Should a sheath of a gas meter's probe ever leak, gas at up to 16 bar would climb the stem towards the electronics. Design the plug that stops it and also anchors the probe's four leads against pull and twist. With heights from the pipe's axis, the stem's 16 mm bore ends at 129 mm; above it a cone narrows to a 7 mm bore at 131.7 mm. That bore must stay free, since the leads twist in it. The leads are 1 mm thick on a 5 mm circle, each with a splice 2.9 x 18 mm centred at 122 mm. Up to the splices they are solid wire in glass sleeves, which can be cut back to leave the wire bare under each splice. Dry sand can fill the stem to any level below. The stem's wall falls from 200 °C at 68 mm to about 60 °C at 126 mm. We build 3,000 a year.

A moulded plug could not close round four leads and their splices, so I pour epoxy onto the sand. It has to be a grade for heat: by straight-line fall, the stem is still at about 106 °C at the plug's lower end.

The resin reaches from 107 to 132 mm. That covers every splice, with 6 mm below to grip each lead and 1 mm above. Over those 6 mm the wire must be bare: inside a glass sleeve, gas would pass the resin into the splice and on up the lead. The program draws the leads 1 mm thick there too, sleeve and all, but the poured resin closes on the wire. The top stops 0.3 mm into the 7 mm bore, which stays open for the twisting leads.

Pressure from below pushes with 1.6 x 201 = 322 N. The bond to the stem's bore, 22 mm long, carries that at 0.3 MPa. If the bond lets go, the plug is forced into the cone and cannot travel up. The splices stand 0.6 mm apart, so the resin must be thin enough to run between them.

The part in build123d (millimetres):

```python
"""Potting."""

from math import cos, radians, sin, tan
from build123d import *

DRILL_SLOPE = 31
POTTING_H = 25
LEAD_D = 1
LEAD_CIRCLE = 5
SPLICE_D, SPLICE_L, SPLICE_Z = 2.9, 18, 122  # the leads' sleeved joints lie in the potting
STEM_TOP = 129
STEM_BORE = 16
FITTING_BORE = 7
POTTING_TOP = STEM_TOP + 3  # gas behind the potting would press it into the fitting's cone
FILL_TOP = POTTING_TOP - POTTING_H  # sand in the hot part of the probe, resin only at its cool end


def polar(radius, angle):
    return radius * cos(radians(angle)), radius * sin(radians(angle))


def circle_of(radius, count, first=0):
    return [polar(radius, first + 360 * k / count) for k in range(count)]


def lean(length, angle):
    return length * tan(radians(angle))


LEAD_PLACES = circle_of(LEAD_CIRCLE / 2, 4, 45)


def section(*points, rounded=None):
    """Half a section about z, from (radius, height) corners; rounded maps a corner to its radius."""
    with BuildSketch(Plane.XZ, mode=Mode.PRIVATE) as half:
        with BuildLine():
            Polyline(*points, close=True)
        make_face()
        for corner, radius in (rounded or {}).items():
            fillet(half.vertices().sort_by_distance((*corner, 0))[0], radius)
    return half.sketch.face()


def on(plane, offset, places):
    return [plane.offset(offset) * Pos(place) for place in places]


def lead_duct(start, end):
    """The room round the leads: the stem's bore, a cone, and the bore of the hex fitting."""
    wide, bore = STEM_BORE / 2, FITTING_BORE / 2
    return section((0, start), (wide, start), (wide, STEM_TOP), (bore, STEM_TOP + lean(wide - bore, DRILL_SLOPE)), (bore, end), (0, end))


with BuildPart() as potting:
    revolve(lead_duct(FILL_TOP, POTTING_TOP), Axis.Z)
    with Locations(on(Plane.XY, FILL_TOP, LEAD_PLACES)):
        Hole(LEAD_D / 2, POTTING_H)
    with Locations(on(Plane.XY, SPLICE_Z, LEAD_PLACES)):
        Cylinder(SPLICE_D / 2, SPLICE_L, mode=Mode.SUBTRACT)

result = potting.part
```
